A spraying drone's tank and legs hang under a 2 mm plastic floor that can't carry them; this part takes their loads to two frame ribs, in each of five bays. Datum: the floor's underside is z = 0, x points outward, and the origin lies midway between the ribs. Each rib offers a level face at z = 16.2 and an M4 thread at x = 0, y = ±103.5, which the next bay's bearer shares; the row's two outer ends have no neighbour. The tank's M6 screw comes up through an 18 mm sleeve head at (17.7, −34.7), z = 0, and pulls 245 N down. A leg pushes up with 700 N through a 20 mm wide metal bar at z = 0, which runs to that sleeve from (−8.4, 14.9) or from (−23.8, −72.5). The floor may be pierced. Nut flanges, 16 mm across, stand up to z = 3.2 at (8, ±75.7), and their 7 mm barrels up to z = 8. It is damp inside. 750 a year.

The load is a 207 mm beam with 700 N near its middle, in little height. I mill it from 7075. A web of 4 × 14 mm has 131 mm³; with pinned ends it sees 700 × 91 × 116 / 207 = 35.7 N m, or 273 MPa, against about 480 at yield. Past the inner stud it tapers to 3 mm.

The ends are half-lapped, 7 mm each, so that two neighbours share one screw under a rib. At the row's two outer ends a 7 mm spacer fills the open lap. An 11 mm boss, tapped M6 over 10 mm, reaches down to the sleeve. Two 5 mm studs at y = 12.5 and −58 reach the bar in either leg position, so one part serves every bay. A stud presses with 700 / 19.6 = 36 MPa.

Two reliefs, 1.5 mm deep, clear the nut flanges. Underside, holes and profile are cut in one set-up, the upper steps in a second.

The part in build123d (millimetres):

```python
"""Tank bearer. Along y, half-lapped with its neighbours under the ribs; z = 0 is the web's underside, 2.2 above the floor's underside, which is the brief's datum. The boss takes a tank screw; a leg's bar lies under one stud or the other."""

import math
from build123d import *

WALL = 2
BOND = 0.1                                   # bond line and slip
FLOOR_Z = 340
INSIDE_Z = FLOOR_Z + WALL
ARMS = 6
TANK_CLOCK = -10
FLUTES = (30, 150, 210, 270, 330)
TANK_SCREW_R = 200
BOOM_NUT_R = 202
BOOM_NUT_ANGLES = (52, 74, 106, 128)
KEEL_Z = INSIDE_Z + 2 * BOND
BEARER_R, BEARER_H, BEARER_W, BEARER_EYE_D, BEARER_FLARE, BEARER_FILLET, BEARER_ROOT = 207, 14, (4, 3), 11, 40, 4.5, 1.5
BEARER_BOSS, BEARER_STUD_D, BEARER_STUD_Y, BEARER_RELIEF, FLOOR_PLAY = (11, 10), 5, (-58, 12.5), (20, 1.5), 0.5
BEARER_LAP = BEARER_H / 2
CUT = Mode.SUBTRACT


def sin(a):
    return math.sin(math.radians(a))


def cos(a):
    return math.cos(math.radians(a))


def polar(r, a):
    return r * cos(a), r * sin(a)


def corners(builder, *points):
    """The sketch's corners nearest to these points."""
    return [builder.vertices().sort_by_distance(p)[0] for p in points]


BEARER_X, BEARER_END = polar(BEARER_R, 180 / ARMS)
BEARER_BOSS_AT, BEARER_STUD_AT = (TANK_SCREW_R * cos(TANK_CLOCK) - BEARER_X, TANK_SCREW_R * sin(TANK_CLOCK)), [(0, y) for y in BEARER_STUD_Y]
BEARER_STEP_X, BEARER_STEP_Y = BEARER_W[0] / 2 + BEARER_FILLET, BEARER_END - BEARER_EYE_D / 2 - BEARER_ROOT - 0.5
BEARER_DROP, BEARER_RELIEF_Y = KEEL_Z - FLOOR_Z, BOOM_NUT_R * sin(BOOM_NUT_ANGLES[0] - FLUTES[0])


def bearer_plan():
    (wide, narrow), (x, y) = BEARER_W, BEARER_BOSS_AT
    flank = [(wide / 2, -BEARER_END), (wide / 2, BEARER_STUD_Y[1]), (narrow / 2, BEARER_END)]
    with BuildSketch() as plan:
        Polygon(*flank, *[(-u, v) for u, v in flank[::-1]], align=None)
        with GridLocations(0, 2 * BEARER_END, 1, 2):
            Circle(BEARER_EYE_D / 2)
        with Locations(*BEARER_STUD_AT):
            Circle(BEARER_STUD_D / 2 + FLOOR_PLAY)
        fillet([v for v in plan.vertices() if abs(v.X) < BEARER_STUD_D / 2], BEARER_FLARE)
        with Locations(BEARER_BOSS_AT):
            Rectangle(x, wide, align=(Align.MAX, Align.CENTER))
            Circle(BEARER_BOSS[0] / 2 + FLOOR_PLAY)
        fillet(corners(plan, *[(u, y + s * wide / 2) for u in (wide / 2, x - BEARER_BOSS[0] / 2) for s in (1, -1)]), BEARER_FILLET)
        with GridLocations(0, 2 * BEARER_END, 1, 2):
            Circle(4.5 / 2, mode=CUT)
    return plan.sketch


boss, thread_length = BEARER_BOSS
with BuildPart() as bearer:
    extrude(bearer_plan(), BEARER_H)
    with BuildSketch():
        with Locations(*BEARER_STUD_AT):
            Circle(BEARER_STUD_D / 2)
        with Locations(BEARER_BOSS_AT):
            Circle(boss / 2)
    extrude(amount=-BEARER_DROP)
    # The laps, and room for the boom nuts' flanges
    with BuildSketch(Plane.YZ):
        with Locations((-BEARER_END, 0), (BEARER_END, BEARER_H)):
            RectangleRounded(2 * (BEARER_END - BEARER_STEP_Y), 2 * BEARER_LAP, BEARER_ROOT)
        with Locations((0, BEARER_RELIEF[1])), GridLocations(2 * BEARER_RELIEF_Y, 0, 2, 1):
            RectangleRounded(BEARER_RELIEF[0], BEARER_H, BEARER_ROOT, align=(Align.CENTER, Align.MAX))
    extrude(amount=BEARER_EYE_D, both=True, mode=CUT)
    with BuildSketch(Plane.XZ.offset(-BEARER_BOSS_AT[1])):
        with Locations((BEARER_STEP_X, thread_length - BEARER_DROP)):
            RectangleRounded(2 * boss, BEARER_H, BEARER_ROOT, align=Align.MIN)
    extrude(amount=boss, both=True, mode=CUT)
    with Locations(BEARER_BOSS_AT):
        Cylinder(6 / 2, 2 * BEARER_H, mode=CUT)       # M6

result = bearer.part
```
